This part holds an arm's swivel drive on its stand. Datum: swivel axis and underside, x forward.

- Stand: M20 at (±110, ±200) and (±190, ±162); 12 mm dowels at (−178, ±205).
- Reducer: seat at z 205, pilot 284 x 30, twelve M12 on a 314 circle.
- Cable tube: flange 114 at z 160, spigot 70 x 8, four M8 on a 98 circle. About 0.6 m of harness lies looped below it.
- Connector plate: 290 x 206, upright at x −342, centred at z 106, eight M6 on a grid of 134 x 93.
- Stop lever, 30 wide: pivot of 25 at x −316, face at z 214. It swings 17° either way onto a 32 thick buffer, 80 from the pivot, which pushes with 40 kN.
- Also: an M8 x 1 grease port into the room under the reducer; an 8 mm gauge pin at (−228, 25), 8 deep from z 212; two M6 earth screws in the box at (−229, ±45), z 170, reached from behind; a tie for the harness at (−185, 0), z 38.

The arm tilts it with 7.8 kN m and twists it with 4.9. Damp, 2 to 8 °C. 800 a year.

A round drive seat, a room for the cable loop and a rectangular connector opening have to be one stiff piece. Grey iron, sand cast foot down round cores, gives that shape. The seats are then milled from below, above and behind.

The drum is 356 across at the bottom, with a wall of about 22. Tilting would stress a closed ring with only 7.8 × 10⁶ / (π × 165² × 22) = 4 MPa, which leaves grey iron ample reserve for the opening at the back. A floor at 160 carries the cable tube, and the harness loops in the room beneath. The box behind opens to the rear for the connector plate, which gives hands a way to the cables.

Two abutments rise beside the lever to z 240, with faces angled at 17° so that the buffers meet it flat. Their roots see about 40,000 × 14 / (60 × 51² / 6) = 22 MPa. The roof under them bends harder. Held along their two long sides alone, a roof 14 thick would see 40,000 × 21 / (2 × 60 × 14² / 6) = 214 MPa, about what breaks grey iron; the front wall takes a share, but not a known one. So the roof is 25 thick from side wall to side wall, under both abutments and between them, which brings this to 40,000 × 26.5 / (2 × 60 × 25² / 6) = 85 MPa. The pivot has a boss 48 across and 46 deep. Paint protects the iron.

The model, in CadQuery:

```python
"""Base."""

import math
import cadquery as cq

PITCH = {3: 0.5, 4: 0.7, 5: 0.8, 6: 1, 8: 1.25, 10: 1.5, 12: 1.75, 16: 2, 20: 2.5}
TAP_DRILL = {3: 2.5, 4: 3.3, 5: 4.2, 6: 5, 8: 6.8, 10: 8.5, 12: 10.2, 16: 14, 20: 17.5}
CLEAR = {3: 3.4, 4: 4.5, 5: 5.5, 6: 6.6, 8: 9, 10: 11, 12: 13.5, 16: 17.5, 20: 22}
PORT = 8
PORT_PITCH = 1
PORT_THREAD = 10
LEAD_IN = 0.5
RING_LEAD_IN = 1.5
EASE = 30  # degrees from the axis, of the lead-ins for seals and pressed rings
DRAFT = 1.2
GAUGE_PIN = 8
GAUGE_DEPTH = 8

UNIT_BODY, UNIT_PILOT, UNIT_SCREW_CIRCLE = 284, 30, 314
FOOT_T, DRUM_R, DRUM_TOP, DRUM_FLOOR = 30, 178, 205, 160
FOOT_CORNER = [(225, 180, 25), (172, 234, 30), (85, 234, 40), (60, 214, 40)]
BOX_BACK, BOX_FRONT, BOX_HALF, BOX_TOP = -342, -213, 149, 212
STOP_PIVOT = (-316, 0, BOX_TOP + 2)
STOP_W = 30
STOP_SWING = 17
STOP_SHANK = 25
STOP_BOSS = (48, 46)
ABUTMENT, ABUTMENT_TOP = (-290, -230, 117), 240  # x from and to, outer face
SWING_PAD = (44, 32, 26)
S_GAUGE = (-228, 25)
TIE_BRIDGE = (-185, 0, 38)
TUBE_D = 70
TUBE_BORE = 64
TUBE_SPIGOT, TUBE_GLAND = 8, (78, 2.4)  # the spigot centres the tube in its lip seal; an O-ring lies under the flange
PANEL_SCREWS = [(134 * i, 93 * j) for i in (-1, 0, 1) for j in (-1, 0, 1) if i or j]
BASE_BOLTS = [(i * x, j * y) for x, y in ((110, 200), (190, 162)) for i in (-1, 1) for j in (-1, 1)]
BASE_DOWELS = [(-178, side * 205) for side in (-1, 1)]


def outline(corners, r=0):
    """A polygon with rounded corners; a corner's third number is its own radius."""
    points = [tuple(corner[:2]) for corner in corners]
    sketch = cq.Sketch().polygon([*points, points[0]])
    for corner in corners:
        if radius := corner[2] if len(corner) > 2 else r:
            nearest = cq.selectors.NearestToPointSelector((*corner[:2], 0))
            sketch = sketch.vertices(nearest).fillet(radius).reset()
    return sketch


def box(u0, u1, v0, v1):
    return [(u0, v0), (u1, v0), (u1, v1), (u0, v1)]


def prism(axis, corners, start, end, r=0, edge=0, taper=0):
    """Extrudes an outline up along an axis, from (y, z) for X or (x, y) for Z; edge rounds its far rim."""
    plane = {"X": "YZ", "Z": "XY"}[axis]
    feature = (
        cq.Workplane(plane)
        .workplane(offset=start)
        .placeSketch(outline(corners, r))
        .extrude(end - start, taper=taper)
    )
    if edge:
        feature = feature.faces(f">{axis}").edges().fillet(edge)
    return feature


def turned(profile, at=(0, 0, 0)):
    """Revolves a profile of (radius, z) about the vertical through a point."""
    return cq.Workplane("XZ", origin=at).placeSketch(outline(profile)).revolve(360, (0, 0, 0), (0, 1, 0))


def rod(d, start, end, at):
    return cq.Workplane("XY", origin=at).workplane(offset=start).circle(d / 2).extrude(end - start)


def seat(at, d, depth, lead_in=LEAD_IN, angle=45):
    """The cutter for a finished bore."""
    r = d / 2
    throat = [(r, -lead_in / math.tan(math.radians(angle)))] if lead_in else []
    return turned([(0, 0), (0, -depth), (r, -depth), *throat, (r + lead_in, 0)], at)


def tapped(size, depth):
    """Drill, thread, depth of thread and depth of drill, for cboreHole."""
    return TAP_DRILL[size], size, depth, depth + 2 * PITCH[size]


def blend(body, feature, r):
    """Joins a feature to the body and fillets the seam."""
    rims = cq.Compound.makeCompound(body.edges().vals() + feature.edges().vals())

    def is_seam(edge):
        middle = cq.Vertex.makeVertex(*edge.positionAt(0.5).toTuple())
        return middle.distance(rims) > 1e-3

    return body.union(feature).edges().filter(is_seam).fillet(r)


def base_skin():
    half = FOOT_CORNER + [(-x, y, r) for x, y, r in reversed(FOOT_CORNER)]
    (back, front, outer), swing = ABUTMENT, math.radians(STOP_SWING)
    cheek = [
        (x, (STOP_W / 2 + SWING_PAD[1]) / math.cos(swing) + (x - STOP_PIVOT[0]) * math.tan(swing))
        for x in (back, front)
    ]
    rib = (
        prism("Z", box(-60, 0, -14, 14), 0, 172, r=11, edge=5, taper=DRAFT)
        .rotate((0, 0, 0), (0, 1, 0), -5)
        .translate((211, 0, 12))
        .cut(cq.Workplane("XY").box(1000, 1000, 20, centered=(True, True, False)))
    )
    ribs = rib.rotate((0, 0, 0), (0, 0, 1), -51).union(rib.rotate((0, 0, 0), (0, 0, 1), 51))

    skin = turned([(0, 20), (DRUM_R, 20), (DRUM_R - 5, DRUM_TOP), (0, DRUM_TOP)])
    skin = blend(skin, ribs, 6)
    skin = blend(skin, prism("Z", box(BOX_FRONT - 20, -60, -138, 138), 20, 178, r=10, edge=8, taper=DRAFT), 10)
    skin = (
        skin
        .union(prism("Z", half + [(x, -y, r) for x, y, r in reversed(half)], 0, FOOT_T, edge=4, taper=DRAFT))
        .union(prism("Z", box(BOX_BACK - 20, BOX_FRONT, -BOX_HALF, BOX_HALF), 0, BOX_TOP, r=12, edge=4, taper=1))
        .cut(prism("X", box(-200, 200, -10, 300), BOX_BACK - 40, BOX_BACK))
    )
    for side in (-1, 1):  # abutments of the swing stop
        corners = [(x, side * y) for x, y in (*cheek, (front, outer), (back, outer))][::side]
        skin = blend(skin, prism("Z", corners, BOX_TOP - 4, ABUTMENT_TOP, r=5, edge=3, taper=DRAFT), 4)
    pad = prism("Z", box(BOX_BACK + 8, back - 10, -134, -78), BOX_TOP - 4, BOX_TOP + 7, r=5, edge=3, taper=DRAFT)  # low pad on the box
    skin = blend(skin, pad, 3)
    return skin.union(rod(46, -6, 0, STOP_PIVOT))


def base_room():
    bridge = [(-26, -30), (-26, 0), (26, 0), (26, -30), (14, -30), (14, -10), (-14, -10), (-14, -30)]
    return (
        turned([(0, 0), (132, 0), (132, FOOT_T - 6), (155, FOOT_T + 10, 8), (152, DRUM_FLOOR - 22, 14), (0, DRUM_FLOOR - 22)])
        .union(prism("X", box(-112, 112, 14, 136), BOX_FRONT - 20, -60, r=14))
        .union(prism("X", box(-132, 132, 14, BOX_TOP - 25), BOX_BACK + 20, BOX_FRONT - 16, r=14, edge=8))  # the thick roof carries the abutments
        .union(prism("X", box(-128, 128, 21, BOX_TOP - 20), BOX_BACK, BOX_BACK + 22, r=16))
        .cut(rod(STOP_BOSS[0], -STOP_BOSS[1], 0, STOP_PIVOT))
        .cut(cq.Workplane("XZ", origin=TIE_BRIDGE).placeSketch(outline(bridge, 3)).extrude(8, both=True))
        .union(turned([(0, 100), (50, 100), (50, DRUM_FLOOR - 22), (TUBE_BORE / 2, DRUM_FLOOR - 22, 10), (TUBE_BORE / 2, DRUM_FLOOR), (0, DRUM_FLOOR)]))
        .union(turned([(0, DRUM_FLOOR), (58, DRUM_FLOOR), (60, DRUM_FLOOR - 3), (138, DRUM_FLOOR - 3, 6), (139, DRUM_TOP), (0, DRUM_TOP)]))
    )


def level(z):
    return cq.Workplane("XY", origin=(0, 0, z))


def from_behind(x, z):
    """A workplane seen from behind: x to the right, y up."""
    return cq.Workplane(cq.Plane(origin=(x, 0, z), xDir=(0, -1, 0), normal=(-1, 0, 0)))


casting = base_skin().cut(base_room())

# seats: reducer, tube's gland and spigot, stop
piece = (
    casting
    .cut(seat((0, 0, DRUM_TOP), UNIT_BODY, UNIT_PILOT + 2, RING_LEAD_IN, EASE))
    .cut(seat((0, 0, DRUM_FLOOR), *TUBE_GLAND, 0))
    .cut(seat((0, 0, DRUM_FLOOR - TUBE_GLAND[1]), TUBE_D, TUBE_SPIGOT - 1, 0))
    .cut(seat(STOP_PIVOT, STOP_SHANK, STOP_BOSS[1] + 1))
)

# foot, reducer, tube, grease
piece = (
    piece
    .copyWorkplane(level(FOOT_T)).pushPoints(BASE_BOLTS).cboreHole(CLEAR[20], 40, 1, FOOT_T)
    .copyWorkplane(level(DRUM_TOP)).polarArray(UNIT_SCREW_CIRCLE / 2, 15, 360, 12).cboreHole(*tapped(12, 25))
    .copyWorkplane(level(DRUM_FLOOR)).polarArray(98 / 2, 45, 360, 4).cboreHole(*tapped(8, 12))
    .copyWorkplane(cq.Workplane("XZ", origin=(0, 4 - DRUM_R, DRUM_FLOOR + 7)))
    .pushPoints([(0, 0)]).cboreHole(PORT - PORT_PITCH, PORT, PORT_THREAD, 37)
)

# gauge
core = round(GAUGE_PIN - 0.3, 1)
piece = piece.cut(turned(
    [
        (0, 0),
        (GAUGE_PIN / 2, 0),
        (GAUGE_PIN / 2, -GAUGE_DEPTH),
        (core / 2, -GAUGE_DEPTH),
        (core / 2, -GAUGE_DEPTH - 0.5),
        (0, -GAUGE_DEPTH - 0.5 - 0.3 * core),  # the drill's point
    ],
    (*S_GAUGE, BOX_TOP),
))

# dowels, earth, panel
result = (
    piece
    .copyWorkplane(level(FOOT_T)).pushPoints(BASE_DOWELS).hole(12, FOOT_T)
    .copyWorkplane(from_behind(BOX_FRONT - 16, 170)).pushPoints([(-45, 0), (45, 0)]).cboreHole(*tapped(6, 12))
    .copyWorkplane(from_behind(BOX_BACK, BOX_TOP / 2)).pushPoints(PANEL_SCREWS).cboreHole(*tapped(6, 9))
)
```
